We need the insulation between the coils and the steel inside a small motor's slots. There are twelve slots in a motor, so 36,000 pieces a year.

Take the motor's axis as datum. Along its centre line the slot runs from 25 to 35.8 mm. It is 7.2 mm wide at the inner end and 13 mm at the outer, with 0.6 mm corners. Its mouth toward the bore is 2.6 mm wide, and a winding needle passes through it. The steel stack is 50 mm long, with a 2.5 mm plastic insulator on each end that has the same slot shape.

After winding, a strip 0.5 mm thick and 6.5 mm wide is pushed in behind the mouth to close the slot. Creepage from coil to tooth tip must be 2.5 mm, on a 310 V bus. Every bit of slot that you take is lost to copper.

Copper space argues for a thin film, so I use 0.25 mm PET, laser-cut and folded hot to the slot's shape. Folding it hot lets it keep its corners, and it lies against the steel while the needle works.

It is 55 mm long: the 50 mm stack and both 2.5 mm insulators. The cut ends therefore lie at the outer faces of the plastic, away from the steel.

The two long edges fold in under the tooth tips and stop level with the 2.6 mm mouth, so they don't narrow the needle's way. These lips are what give the creepage. The closing strip laps each by 1.95 mm when centred. With the strip's 0.5 mm edge and the lip's 0.25 mm, the path is 2.7 mm. If the strip slides 0.15 mm to one side, 2.55 mm is left.

The part in build123d (millimetres):

```python
"""Small slot liner."""

import math
from types import SimpleNamespace
from build123d import *

HUB_WALL = 4
WEB = 4
BORE_STEP = 0.5  # shoulder behind the stator
CAP_SUNK = 0.5
BEARING_Z = -7
CLAMP_REACH = 2.5
COLLAR_Z = 5
WAVE_H = 1.5  # fitted height of the wave spring
SLOTS = 12
LAMINATION = 0.5
SLOT_R = 0.6
AIR_GAP = 0.5
BAND = 0.3
LINER = 0.25
INSULATOR = 2.5
COVER_GASKET = 1
SQUEEZED = 0.76
HUB_Z = -2
BEARINGS = {"6202": (15, 35, 11, 21.4), "6204": (20, 47, 14, 28.6), "6205": (25, 52, 15, 33.6)}  # bore, outside, width, inner ring
HALF_SLOT = math.radians(180 / SLOTS)


def frame(**sizes):
    """One motor's sizes, with the stations along its shaft that follow from them."""
    m = SimpleNamespace(**sizes)
    m.front_bore, m.front_d, m.front_w, _ = BEARINGS[m.front_bearing]
    m.rear_bore, m.rear_d, m.rear_w, _ = BEARINGS[m.rear_bearing]
    m.cap_boss = m.front_d - 6
    m.cap_z = m.pilot_h - (CAP_SUNK if m.cap_ring else 0)
    m.clamp_z = BEARING_Z - m.front_w
    m.clamp_screw_r = m.front_d / 2 + HUB_WALL + CLAMP_REACH
    m.stack_end = m.stack_z - m.stack
    m.stack_mid = m.stack_z - m.stack / 2
    m.sheets = round(m.stack / LAMINATION)
    m.magnet_r = m.stator_bore / 2 - AIR_GAP - BAND
    m.shield_z = -m.flange_t - m.housing_l
    m.cover_z = m.back_z - COVER_GASKET * SQUEEZED
    m.rear_z = m.back_z + WEB + WAVE_H
    m.stub_z = m.back_z + HUB_Z
    m.rear_spigot = m.stator_d - 2 * BORE_STEP
    m.key_z = (m.tip + COLLAR_Z) / 2
    m.place = Location((*m.at, m.width / 2), (0, 0, m.yaw)) * Plane.YZ.location
    return m


SMALL = frame(
    name="Small", number=1, at=(13.2, -137), yaw=4,
    width=90, corner=7.5, flange_t=16, housing_l=91, shield_l=12.6, back_z=-119.6,
    bolt_circle=100, bolt_hole=6.6, pilot_d=80, pilot_h=3, cap_d=78, cap_ring=None,  # IEC 60072 FF100 face
    shaft_d=16, tip=38, end_thread=5, cap_screw_r=28.5, cap_screw_angle=60,
    tie=(39.7, 24.6), tie_d=5, tie_pocket=10, tie_mouth=5, tie_depth=5.2, tie_l=110, rear_tie_l=None,
    notch=29.5, notch_r=3, edge_r=0.6, panel=16.2, groove_at=18.5, groove_pitch=2.9, groove_w=1.4, groove_h=1, flutes=(35.5, 38.2, 40.9),
    key_w=5, key_l=25, key_depth=3, clip_d=19, front_bearing="6204", rear_bearing="6202", lead_r=28.5,
    stator_d=80, stator_bore=46, stack=50, stack_z=-38, tooth=6, slot_in=25, slot_out=35.8, guard=8.5,
    mouth=2.6, shrink=0.12,  # the winding needle's lane; the stator's interference, which lasts to 150 C
    core_seat=24, core_collar=27, rear_shoulder=20, core_flat=18.7, magnet_w=11, crown_r=15,
    turns=50, wire=0.63, coil_grams=19, rated=2.39, peak=7.1, rpm=3000, amps=3, radial=390)


def outline(points, plane=Plane.XY):
    """A sketch through points (x, y), rounded where a third number gives a radius."""
    with BuildSketch(plane) as sketch:
        Polygon(*[p[:2] for p in points], align=None)
        for radius in sorted({p[2] for p in points if len(p) > 2}):
            corners = [p[:2] for p in points if p[2:] == (radius,)]
            fillet([v for v in sketch.vertices() if any(math.dist((v.X, v.Y), c) < 1e-4 for c in corners)], radius)
    return sketch.sketch


def flank(m, x):
    """Half the width of a slot at x from the axis."""
    return x * math.tan(HALF_SLOT) - m.tooth / 2 / math.cos(HALF_SLOT)


def liner_side(m, inset):
    """The edge of the liner's lip under the tooth's tip, and its two corners, on its outside (0) or its inside (LINER)."""
    corners = [(x, flank(m, x) - inset / math.cos(HALF_SLOT), SLOT_R - inset) for x in (m.slot_in + inset, m.slot_out - inset)]
    return [(m.slot_in + inset, m.mouth / 2), *corners]


m = SMALL

outer, inner = liner_side(m, 0), liner_side(m, LINER)
other = [(x, -y, *r) for x, y, *r in outer[::-1] + inner]
with BuildPart() as liner:
    extrude(outline(outer + other + inner[::-1]), m.stack + 2 * INSULATOR)

result = liner.part
```
